This is the front half of a tilting camera head under a drone's nose. It turns from level to straight down at 60° a second. Datum: the tilt axis, x to the drone's left, y astern, z up.

Inside, a servo fills x -7 to 7.5, y -3.1 to 3.1 and z -10.4 to 3.1, with a 5.6 mm neck on the axis at +x. A 3 mm pin enters on the axis at -x. The camera module is 8 x 8 mm and 4 deep, with a 7 mm barrel at x -3.4, z -3.7, behind a cover glass 8.6 mm across and 0.5 thick. A small dummy window, 3.0 x 6.3 mm, sits at x 6.7, z -4.3, with no optics behind it.

The back half meets it at y 0. Two 1.4 mm screws come through from behind at x ±7.4, z 4.9, and reach 2.8 mm past the joint. Fixed cheeks stand at x ±10.4, the chin at z 12.2 and the floor at z -28. 100,000 a year.

The depth follows from what stands in line: 3.1 mm of servo, 0.8 of air, 4 of camera module and a 1.1 wall make 9.0 mm. The head is 20 mm wide, which leaves 0.4 to each cheek.

It is an ABS cup, injection moulded and parted at its rim. The servo's neck and the pin lie on the axis, which is also the joint, so each half has half of both holes. They need no slide, and the servo drops in before the halves close.

A ring round the lens, 1.2 mm high, gives the cover glass a recess 0.6 deep, so the glass lies below the rim and is not scraped. A raised frame, 1.0 mm high, holds the window. Two ribs from the front wall end at y -3.1 and touch the servo without squeezing it, beside the camera module. Two 3.2 mm bosses take the screws in blind pilots, 7.5 mm deep. The screws reach only 2.8, but pilots of 4.5 would leave each boss solid from there to the front face, 4.5 mm of ABS among walls of 1.1, and a sink mark on the front. At 7.5, 1.5 mm is left to the front face and 1.2 to the bevel. The top front edge is bevelled by 1.8 mm.

CAD program (CadQuery, mm):

```python
"""Camera front."""

import math
import cadquery as cq

RIB = 1.0
DRAFT = 1.0
RIB_DRAFT = 0.6
FAR = 120  # reaches past any piece
SMALL_PILOT = 1.1
SMALL_BOSS = 3.2
HEAD_W = 20
HEAD_Z0 = -12
HEAD_Z1 = 7.4
HEAD_R = 2.8
HEAD_FRONT = 9
HEAD_WALL = 1.1
LENS_AT, LENS_RING_D, LENS_RING_H, GLASS_D, GLASS_T, BARREL_D = (-3.4, -3.7), 11.4, 1.2, 8.6, 0.5, 7  # M7 lens barrel
STRIP_AT, STRIP_SIZE, STRIP_RIM = (6.7, -4.3), (3.0, 6.3), 1.05
HEAD_BROW = 1.8  # bevel along the front's top edge
HEAD_SCREWS = [(-7.4, 4.9), (7.4, 4.9)]
SERVO_X = (-7, 7.5)
SERVO_T = 6.2
SERVO_NECK_D = 5.6
TRUNNION_D = 3


def slope(angle):
    return math.tan(math.radians(angle))


def end(at, level):
    """A workplane toward the nose, centred on at = (x, z)."""
    return cq.Workplane("XZ", origin=(at[0], -level, at[1]))


def post(d, start, stop, draft, at):
    """A round of diameter d at start, drawn toward the nose to stop; it narrows by the draft."""
    length = stop - start
    return cq.Solid.makeCone(
        d / 2, d / 2 - length * slope(draft), length, cq.Vector(at[0], -start, at[1]), cq.Vector(0, -1, 0)
    )


def head_block(depth, inset=0.0):
    """The head's rounded outline, drawn toward the nose; it narrows by the draft."""
    width, height, r = HEAD_W - 2 * inset, HEAD_Z1 - HEAD_Z0 - 2 * inset, HEAD_R - inset
    shrink = depth * slope(DRAFT)
    back = cq.Sketch().rect(width, height).vertices().fillet(r)
    nose = cq.Sketch().rect(width - 2 * shrink, height - 2 * shrink).vertices().fillet(r - shrink)
    return (
        end((0, (HEAD_Z0 + HEAD_Z1) / 2), 0)
        .placeSketch(back, nose.moved(cq.Location(cq.Vector(0, 0, depth))))
        .loft(ruled=True)
    )


def head_brow(inset=0.0):
    step = inset * math.sqrt(2)
    corner = [
        (-HEAD_FRONT - 3, HEAD_Z1 - HEAD_BROW - 3 - step),
        (HEAD_BROW + 3 - HEAD_FRONT + step, HEAD_Z1 + 3),
        (-HEAD_FRONT - 3, HEAD_Z1 + 3),
    ]
    return cq.Workplane("YZ").polyline(corner).close().extrude(HEAD_W, both=True)


floor = HEAD_FRONT - HEAD_WALL
room = head_block(floor, HEAD_WALL).cut(head_brow(HEAD_WALL))
front = head_block(HEAD_FRONT).faces("<Y").edges().chamfer(0.6).cut(room)

# lens
front = (
    front.union(post(LENS_RING_D, HEAD_FRONT, HEAD_FRONT + LENS_RING_H, 15, LENS_AT))
    .cut(end(LENS_AT, HEAD_FRONT + LENS_RING_H - GLASS_T - 0.1).circle((GLASS_D + 0.1) / 2).extrude(FAR))
    .cut(end(LENS_AT, 0).circle((BARREL_D + 0.1) / 2).extrude(FAR))
)

# strip
strip_w, strip_l = STRIP_SIZE
rim = (
    end(STRIP_AT, HEAD_FRONT - 0.3)
    .rect(strip_w + 2 * STRIP_RIM, strip_l + 2 * STRIP_RIM)
    .extrude(1.3)
    .edges("|Y")
    .fillet(1.4)
)
recess = end(STRIP_AT, HEAD_FRONT).rect(strip_w + 0.1, strip_l + 0.1).extrude(FAR).edges("|Y").fillet(0.6)
front = front.union(rim).cut(recess)

rib_z0, rib_z1 = HEAD_Z0 + 0.6, 1
rib_l = floor + 0.3 - SERVO_T / 2
rib_grow = 2 * rib_l * slope(RIB_DRAFT)
for x in (3, 6):  # ribs that hold the servo
    front = front.union(
        end((x, (rib_z0 + rib_z1) / 2), SERVO_T / 2)
        .rect(RIB, rib_z1 - rib_z0)
        .workplane(offset=rib_l)
        .rect(RIB + rib_grow, rib_z1 - rib_z0 + rib_grow)
        .loft(ruled=True)
    )

for at in HEAD_SCREWS:
    front = front.union(post(SMALL_BOSS, 0, floor + 0.1, -RIB_DRAFT, at))
    # deeper than the screw, so that no solid boss sinks the front
    front = front.cut(end(at, 0).circle(SMALL_PILOT / 2).extrude(7.5))

neck = (
    cq.Workplane("YZ", origin=(SERVO_X[1], 0, 0))
    .circle((SERVO_NECK_D + 0.1) / 2)
    .extrude(HEAD_W - SERVO_X[1])
)
trunnion = (
    cq.Workplane("YZ", origin=(-HEAD_W, 0, 0))
    .circle((TRUNNION_D + 0.2) / 2)
    .extrude(HEAD_W + SERVO_X[0])
)
front = front.cut(head_brow()).cut(neck).cut(trunnion)

result = front
```
